This is the lower shell of a small unmanned survey boat, which weighs 29 kg loaded. X runs aft, Z up from the keel, in mm.

- The deck is bonded on at Z 179, round a plan 542 wide from about X 392 to 688, with its stern at about X 1046. Two 3 mm pins, pressed into the hull's flange at X 420, Y -266 and X 640, Y 266 (Y to starboard), set the deck in place, and a rubber rail covers the seam.
- A transducer pot of diameter 68 ends flush with the keel at X 611, inside a flange of 84.
- Two thruster ducts, diameter 90, have their axes at Y ±172, Z 45, and run from X 878 to 1076. They must stay flooded.
- Each duct's 3 mm bracket lies under a flat at Z 96. It takes two M5 at X 818 and two in the transom at Z 125, all 28 apart. Thrust is 140 N each.
- Drain fittings need a 16 hole in the transom at Z 130 and a 28 spigot in the keel at X 676.
- It meets sun, salt water and concrete slipways. Bulkheads are bonded inside. 200 a year.

At 200 a year, vacuum forming suits a metre-long shell: one plug, then a router and a drilling jig. ASA stands sunlight and takes adhesive. The wall is 2.5 mm; how far the sheet thins in the tunnels must be measured on first parts.

The keel is flat over about 98 mm of width at the transducer, which gives its 84 mm flange a seat. Aft of X 700 the centre hull rises, so the stern floats deep and the ducts stay flooded.

Each duct has a tunnel of its own in a side hull. The tunnels widen downward, from 92 at the roof to about 108 at the mouth, and the transom leans 3 degrees, so the shell leaves its plug. The outer tunnel wall stays about 5 mm off the duct.

A flange 12 wide carries the deck's glue. Holes of 8 locate the thrusters' backing nuts; 68.4, 28.5 and 16.5 take the pot and the drains.

The model, in CadQuery:

```python
"""Hull."""

import math
import cadquery as cq

UP = cq.Vector(0, 0, 1)
SIDES = -1, 1
WALL = 2.5
CORNER_GAIN = 0.4  # what the plug's corners are rounder than an even wall would make them
SEAM_Z, FLANGE_W, FLANGE_R = 179, 12, 1.9  # the bonded flanges
SEAM_PINS, SEAM_PIN_D = [(420, -266), (640, 266)], 3  # they set the deck on the hull, under the rail
PLAN = [(11, 131, 30), (300, 271, 400), (740, 271, 2000), (1046, 255, 18)]  # the flange's corners: x, half beam, radius
STEM = (-34, 0, 230)  # and its corner on the centre line
TRANSOM_X, TRANSOM_DRAFT, TRANSOM_R = 1035, 3, 4
ROOF_Z = 96  # of the thruster tunnels; at the transom it lifts clear of the brackets' bends
HULL_LINES = [
    (-14, (10, 183), (24, 190), (36, 192), (48, 194), (58, 195), (68, 196), (78, 197), (96, 198)),
    (14, (10, 153), (36, 167), (50, 171), (63, 173), (73, 175), (83, 177), (93, 178), (112, 181)),
    (46, (11, 118), (50, 146), (64, 160), (76, 163), (85, 164), (94, 164), (103, 164), (122, 165)),
    (82, (14, 79), (70, 118), (86, 150), (97, 156), (104, 157), (111, 157), (118, 157), (137, 158)),
    (130, (22, 57), (90, 98), (108, 140), (120, 150), (127, 151), (134, 151), (141, 151), (159, 153)),
    (205, (38, 54), (108, 87), (128, 122), (145, 134), (154, 133), (163, 132), (172, 131), (190, 132)),
    (285, (54, 53), (116, 80), (138, 102), (163, 108), (176, 107), (188, 107), (200, 107), (216, 109)),
    (350, (62, 43), (116, 71), (138, 88), (164, 82), (178, 80), (191, 79), (204, 79), (226, 82)),
    (410, (66, 24), (112, 58), (134, 74), (160, 66), (175, 63), (190, 62), (205, 62), (232, 67)),
    (520, (66, 0), (104, 50), (123, 64), (149, 50), (167, 48), (186, 47), (205, 47), (236, 53)),
    (620, (66, 0), (98, 48), (114, 57), (135, 41), (152, 40), (190, 40), (210, 40), (238, 46)),
    (700, (62, 0), (84, 56), (100, 60), (124, 42), (137, 60), (206, 60), (221, 39), (241, 42)),
    (780, (44, 42), (60, 84), (76, 86), (115, 58), (126, ROOF_Z), (218, ROOF_Z), (223, 39), (243, 39)),
    (850, (28, 84), (44, 100), (64, 101), (114, 64), (126, ROOF_Z), (218, ROOF_Z), (223, 39), (242, 39)),
    (940, (20, 102), (38, 108), (60, 108), (114, 66), (126, ROOF_Z), (218, ROOF_Z), (222, 43), (239, 43)),
    (1050, (18, 107), (36, 111), (58, 111), (114, 67), (126, ROOF_Z + 2), (218, ROOF_Z + 2), (221, 48), (236, 48)),
]
HULL_EASING = (20, 18, 18, 14, 14, 14, 12, 12, 0)
DRAIN_Z = 130
DRAIN_D = 16
KEEL_DRAIN_X = 676
KEEL_DRAIN_SPIGOT_D = 28
PILOT_HOLE = {4: 7, 5: 8, 6: 9}
POLE_X = 611
POT_D = 68
POT_HOLE_D = POT_D + 0.4
THRUSTER_Y = 172
BRACKET_R = 3
BRACKET_SCREW_UP = 26
ROOF_SCREW_X = 818
BRACKET_PITCH = 28


def rounded(corners):
    """The outline with corners (u, v, radius), listed anticlockwise."""
    points = [cq.Vector(u, v, 0) for u, v, _ in corners]
    ways = [(b - a).normalized() for a, b in zip(points, points[1:] + points[:1])]
    runs = []
    for k, (point, (_, _, radius)) in enumerate(zip(points, corners)):
        before, after = ways[k - 1], ways[k]
        leg = radius * math.tan(before.getAngle(after) / 2)
        runs.append((point - before * leg, before, point + after * leg))
    edges = []
    for (start, way, end), (onward, *_) in zip(runs, runs[1:] + runs[:1]):
        edges.append(cq.Edge.makeTangentArc(start, way, end))
        edges.append(cq.Edge.makeLine(end, onward))
    return cq.Wire.assembleEdges(edges)


def symmetric(half):
    """The corners of an outline from those of its half at positive v, listed toward smaller u."""
    return [(u, -v, *rest) for u, v, *rest in half[::-1]] + list(half)


def tan(degrees):
    return math.tan(math.radians(degrees))


def plan():
    """The outline of the flanges, seen from above."""
    return rounded([*symmetric(PLAN[::-1]), STEM])


def half_beam(x):
    """Half the width of the shells where they meet their flanges."""
    lines = [(y0, (y1 - y0) / (x1 - x0), x0) for (x0, y0, _), (x1, y1, _) in zip(PLAN, PLAN[1:])]
    y, slope = min((y0 + m * (x - x0), m) for y0, m, x0 in lines)
    for (xc, yc, radius), (_, m0, _), (_, m1, _) in zip(PLAN[1:], lines, lines[1:]):
        a0, a1 = math.atan(m0), math.atan(m1)
        leg = radius * math.tan((a0 - a1) / 2)
        centre_x = xc - leg * math.cos(a0) + radius * math.sin(a0)
        centre_y = yc - leg * math.sin(a0) - radius * math.cos(a0)
        sine = (x - centre_x) / radius
        if -math.sin(a0) < sine < -math.sin(a1):
            y, slope = centre_y + radius * math.sqrt(1 - sine**2), math.tan(math.asin(sine))
    return y - FLANGE_W * math.hypot(1, slope)


def faired(table, x):
    """The points of a table of lines at x, on curves that pass through its rows and never overshoot them."""
    xs = [row[0] for row in table]
    flat = [[v for point in row[1:] for v in point] for row in table]
    rates = [[(v - u) / (x1 - x0) for u, v in zip(a, b)] for a, b, x0, x1 in zip(flat, flat[1:], xs, xs[1:])]
    slopes = [rates[0], *([2 * p * q / (p + q) if p * q > 0 else 0 for p, q in zip(a, b)] for a, b in zip(rates, rates[1:])), rates[-1]]
    k = min(max(sum(x >= v for v in xs) - 1, 0), len(xs) - 2)
    h = xs[k + 1] - xs[k]
    t = (x - xs[k]) / h
    row = [(1 + 2 * t) * (1 - t) ** 2 * a + t * (1 - t) ** 2 * h * p + t * t * (3 - 2 * t) * b + t * t * (t - 1) * h * q
           for a, b, p, q in zip(flat[k], flat[k + 1], slopes[k], slopes[k + 1])]
    return [cq.Vector(u, v, 0) for u, v in zip(row[::2], row[1::2])]


def hull_chain(x):
    """The corners of the hull's starboard half at x, from the keel to just above the seam."""
    keel, *rest = faired(HULL_LINES, x)
    top = cq.Vector(half_beam(x) + 2, SEAM_Z + 22, 0)
    return [cq.Vector(0, keel.y, 0), keel, *rest, top, cq.Vector(0, top.y, 0)]


def eased(chain_at, x, easing, share, wall):
    """Start, pole and end of the curve at each corner of a chain, which takes at most share of each side.
    wall moves the skin inward, square to its surface."""
    chain, ahead, astern = chain_at(x), chain_at(x - 0.5), chain_at(x + 0.5)
    sides = [b - a for a, b in zip(chain, chain[1:])]
    poles, legs = [], []
    for k, ease in enumerate(easing, 1):
        before, after = sides[k - 1].normalized(), sides[k].normalized()
        way, half_turn = (before + after).normalized(), math.atan2(before.cross(after).z, before.dot(after)) / 2
        inset = lambda along: wall * math.hypot(1, UP.cross(along).dot(astern[k] - ahead[k]))
        if not ease:
            poles.append(chain[k] + UP.cross(before) * inset(before))
            legs.append((0, 0))
            continue
        mean = (inset(before) + inset(after)) / 2
        slip = (inset(before) - inset(after)) * math.sin(half_turn) / (2 * math.sin(half_turn) ** 2 + 0.001)
        poles.append(chain[k] + UP.cross(way) * (mean / math.cos(half_turn)) + way * slip)
        legs.append([ease * math.tanh(share * side.Length / ease) - mean * math.tan(half_turn) for side in sides[k - 1:k + 1]])
    ways = [(b - a).normalized() for a, b in zip(poles, poles[1:])]
    return [(pole - before * back, pole, pole + after * on)
            for pole, (back, on), before, after in zip(poles, legs, [sides[0].normalized(), *ways], ways + ways[-1:])]


def hull_section(x, wall):
    corners = eased(hull_chain, x, HULL_EASING, 0.36, wall)
    corners += [tuple(cq.Vector(-p.x, p.y, 0) for p in corner[::-1]) for corner in corners[::-1]]
    edges = []
    for corner, onward in zip(corners, corners[1:] + corners[:1]):
        if (corner[2] - corner[0]).Length > 1e-5:
            edges.append(cq.Edge.makeBezier(list(corner)))
        edges.append(cq.Edge.makeLine(corner[2], onward[0]))
    return cq.Wire.assembleEdges(edges).moved(seat((x, 0, 0), (1, 0, 0), (0, 1, 0)))


def stations(first, last, count, crowding=0):
    """Places from first to last; crowding draws them toward both ends."""
    return [first + (last - first) * (t - crowding * math.sin(math.tau * t) / math.tau) for t in (k / (count - 1) for k in range(count))]


def seat(origin, outward, x_dir=(1, 0, 0)):
    return cq.Location(cq.Plane(origin=origin, xDir=x_dir, normal=outward))


def transom_seat(y, z):
    return seat((TRANSOM_X - (SEAM_Z - z) * tan(TRANSOM_DRAFT), y, z), (1, 0, -tan(TRANSOM_DRAFT)), (0, 1, 0))


def pair(place, pitch):
    return [place * cq.Location((side * pitch / 2, 0, 0)) for side in SIDES]


DRAIN_SEAT, KEEL_DRAIN = transom_seat(0, DRAIN_Z), seat((KEEL_DRAIN_X, 0, 0), (0, 0, -1))
BRACKET_ANGLE = 90 - TRANSOM_DRAFT
BRACKET_SCREW_Z = ROOF_Z + (BRACKET_R * tan(BRACKET_ANGLE / 2) + BRACKET_SCREW_UP) * math.sin(math.radians(BRACKET_ANGLE))
ROOF_SEATS = [seat((ROOF_SCREW_X, side * THRUSTER_Y, ROOF_Z), (0, 0, -1), (0, 1, 0)) for side in SIDES]
TRANSOM_SEATS = [transom_seat(side * THRUSTER_Y, BRACKET_SCREW_Z) for side in SIDES]
THRUSTER_BOLTS = [p for place in ROOF_SEATS + TRANSOM_SEATS for p in pair(place, BRACKET_PITCH)]
HULL_HOLES = [*((p, PILOT_HOLE[5]) for p in THRUSTER_BOLTS), (DRAIN_SEAT, DRAIN_D + 0.5), (KEEL_DRAIN, KEEL_DRAIN_SPIGOT_D + 0.5),
              *((cq.Location((*at, SEAM_Z)), SEAM_PIN_D - 0.1) for at in SEAM_PINS)]


def drills(holes, wall=WALL):
    """What the drills take out of a wall."""
    return cq.Compound.makeCompound(
        [cq.Solid.makeCylinder(d / 2, wall + 2, cq.Vector(0, 0, -wall - 1)).moved(place) for place, d in holes]
    )


def beyond(place):
    """All that lies on the +z side of a place."""
    return cq.Solid.makeBox(2400, 2400, 400, cq.Vector(-1200, -1200, 0)).moved(place)


def shelled(outer, inner):
    """The skin between two solids that end in the seam."""
    faces = outer.faces("not >Z").vals() + inner.faces("not >Z").vals()
    outlines = [
        cq.Wire.assembleEdges(body.faces(">Z").edges().filter(lambda e: abs(e.Center().y) > 0.01).vals())
        for body in (outer, inner)
    ]
    rim = cq.Face.makeFromWires(outlines[0], outlines[1:])
    return cq.Workplane(obj=cq.Solid.makeSolid(cq.Shell.makeShell([*faces, rim])))


def flange_root(body):
    """The edges along which the starboard half of a shell rises from its flange."""
    outline = plan()

    def at_root(edge):
        p = edge.positionAt(0.5)
        return p.y > 1 and cq.Vertex.makeVertex(p.x, p.y, 0).distance(outline) > 2

    return body.faces("|Z").faces("<Z").edges().filter(at_root)


def hull_body(wall):
    """The hull as a solid, wall inside its skin; the outer one has the flange."""
    port = beyond(seat((0, 0, 0), (0, -1, 0)))
    sections = [hull_section(x, wall) for x in stations(HULL_LINES[0][0], TRANSOM_X + 10, 54, 0.4)]
    half = (
        cq.Workplane(obj=cq.Solid.makeLoft(sections))
        .cut(beyond(transom_seat(0, SEAM_Z) * cq.Location((0, 0, -wall))), clean=False)
        .cut(port, clean=False)
    )
    half = (
        half.faces(">X")
        .edges()
        .filter(lambda e: e.Center().z < SEAM_Z and e.Center().y > 1)
        .fillet(TRANSOM_R - wall + CORNER_GAIN * bool(wall))
        .cut(beyond(cq.Location((0, 0, SEAM_Z if wall else SEAM_Z - WALL))), clean=False)
    )
    if not wall:
        flange = cq.Workplane().add(plan()).toPending().extrude(-WALL).translate((0, 0, SEAM_Z)).cut(port)
        half = flange_root(half.union(flange, clean=False)).fillet(FLANGE_R)
    return half.union(half.mirror("XZ"), clean=False)


hull = shelled(hull_body(0), hull_body(WALL))
hull = hull.cut(drills([*HULL_HOLES, (cq.Location((POLE_X, 0, WALL)), POT_HOLE_D)]))

result = hull
```
